A tilt sensor on a bare circuit board must be mounted on a metal tray without its solder joints touching the metal.

- Board: 16 × 21 mm, 1.2 mm thick. Two 3 mm holes lie 5.5 mm to one side of its middle, 15 mm apart along the long side. A header is soldered in 6.5 mm to the other side, in a row 13 mm long; its joints stand out about 1.5 mm below the board.
- The tray offers one hole for an M4 screw, in line with the board's long axis and 18 mm from its middle. The screw's head is 11 mm across.
- The board must lie parallel to the tray and keep its direction, since it measures the tray's angle.
- Board and holder may be replaced together.
- One a year, indoors; the load is only the board's 3 g and a light ribbon.

With almost no load, the part is an insulating plate. It is 2 mm of PETG, printed flat and solid, so both faces are parallel.

On a plain flat plate the header's joints would lift that side of the board by about 1.5 mm and tilt it by about 6°. So the plate's top has a recess under the header, 15 mm long, 3 mm wide from the plate's edge and 1.5 mm deep, which leaves 0.5 mm of PETG over the metal. The joints are cut to 1.2 mm at most, which keeps them 0.3 mm clear of the recess's floor, and the board lies flat on the rest of the plate.

Under the board the plate has the board's own outline, 16 × 21 mm. From there a rounded tongue of the same width runs to the M4 screw, 18 mm from the board's middle. The 11 mm head then stays 2 mm clear of the board's edge. Only the screw's clamp keeps the plate from turning, which is enough against a light ribbon; the plate's long side is held parallel to the tray's nearest edge while the screw is tightened.

Two pins of 2.8 mm enter the board's 3 mm holes and fix its direction on the plate. They stand 1.6 mm high, so 0.4 mm shows above the board for a drop of epoxy. Small screws would need nuts or threads in a 2 mm plate, and since board and holder are replaced together, glue costs nothing in service.

The model, in CadQuery:

```python
"""Sensor holder."""

import cadquery as cq

M4_CLEAR = 4.5
SENSOR_Y = 7
SENSOR_BOARD = (16, 21, 1.2)
SENSOR_HOLES = [(-5.5, -7.5), (-5.5, 7.5)]
HOLDER_T = 2
HEADER_RECESS = (3, 15, 1.5)  # for the header's joints, cut to 1.2: width from the plate's edge, length, depth
HOLDER_SCREW_Y = -11


(x, y, thick), screw = SENSOR_BOARD, HOLDER_SCREW_Y - SENSOR_Y
width, length, depth = HEADER_RECESS
holder = (  # keeps the sensor off the metal tray
    cq.Workplane("XY")
    .moveTo(-x / 2, y / 2)
    .lineTo(-x / 2, screw)
    .threePointArc((0, screw - x / 2), (x / 2, screw))
    .lineTo(x / 2, y / 2)
    .close()
    .extrude(HOLDER_T)
)
recess = (
    cq.Workplane("XY", origin=(0, 0, HOLDER_T - depth))
    .center((x - width) / 2, 0)
    .rect(width, length)
    .extrude(depth)
)
pegs = (
    cq.Workplane("XY", origin=(0, 0, HOLDER_T))
    .pushPoints(SENSOR_HOLES)
    .circle(2.8 / 2)
    .extrude(thick + 0.4)
)
screw_hole = cq.Workplane("XY").center(0, screw).circle(M4_CLEAR / 2).extrude(HOLDER_T)

result = holder.cut(recess).union(pegs).cut(screw_hole)
```
